The long sides of a pool robot's dirt canister need a strainer that holds back leaves and grit. Each side is a flat polypropylene wall with a window 153 mm high, 203.3 mm wide at its foot and 208.7 mm at its top, crossed by one level and three upright bars, 5 mm wide and flush with the outside. The wall stays flat for 3.4 mm beyond the window at the sides before its corners curve away. Water flows outward, 235 L/min over all four sides, and a clogged strainer is pushed off the wall by up to 5 kPa; the room outside it is under 1 mm. At two per canister, 80,000 are needed a year, for chlorinated water.

A woven polyester mesh with 180 µm openings holds back grit and stays open for the flow. At 0.5 mm it fits the room outside the wall, and it lies on the outside because there it can be put on flat and in one piece.

The blank is a trapezium, 210 mm wide at the foot, 215.2 mm at the top and 160 mm high. That laps the wall by 3.3 mm at the sides, just short of where the corners curve, and by 3.5 mm above and below.

The water pushes it away from the wall, so the edge has to hold. Fully clogged, about 28,000 mm² of open window carry 141 N. Welded ultrasonically along the rim and the bars, nearly 1,370 mm in all, it is held with 0.1 N per mm; the polypropylene melts into the weave and locks it.

The panels are die-cut from the roll with a steel rule. Corners of 2 mm radius keep them from lifting.

The model, in FreeCAD:

```python
"""Long mesh."""

import math
import FreeCAD as App
import Part
from FreeCAD import Vector

DRAFT = 1


def lean(height, angle=DRAFT):
    return abs(height) * math.tan(math.radians(angle))


CAGE_X = 117
CAGE_Y = (25.5, 134)
CAGE_R = 9
LEDGE_Z = 190
WINDOW_LOW = 28
WINDOW_TOP = LEDGE_Z - 9
PANEL_LAP = 3.5
MESH_T = 0.5


def window_span(long):
    """Half the open width of a long or short side, at the window's foot and top."""
    half = CAGE_X if long else (CAGE_Y[1] - CAGE_Y[0]) / 2
    return [half - CAGE_R - PANEL_LAP - lean(LEDGE_Z - z) for z in (WINDOW_LOW, WINDOW_TOP)]


def panel_corners(long):
    low, top = window_span(long)
    high = (WINDOW_TOP - WINDOW_LOW) / math.cos(math.radians(DRAFT)) + 2 * PANEL_LAP
    return [(round(x, 1), round(y, 1)) for x, y in ((-low - PANEL_LAP + 0.2, 0), (low + PANEL_LAP - 0.2, 0), (top + PANEL_LAP - 0.2, high), (-top - PANEL_LAP + 0.2, high))]


long = True
thick = MESH_T

points = [Vector(x, y, 0) for x, y in panel_corners(long)]
panel = Part.Face(Part.makePolygon(points + points[:1])).extrude(Vector(0, 0, thick))
corners = [e for e in panel.Edges if e.BoundBox.ZLength > thick / 2]
panel = panel.makeFillet(2, corners)

result = panel
Part.show(result)
```
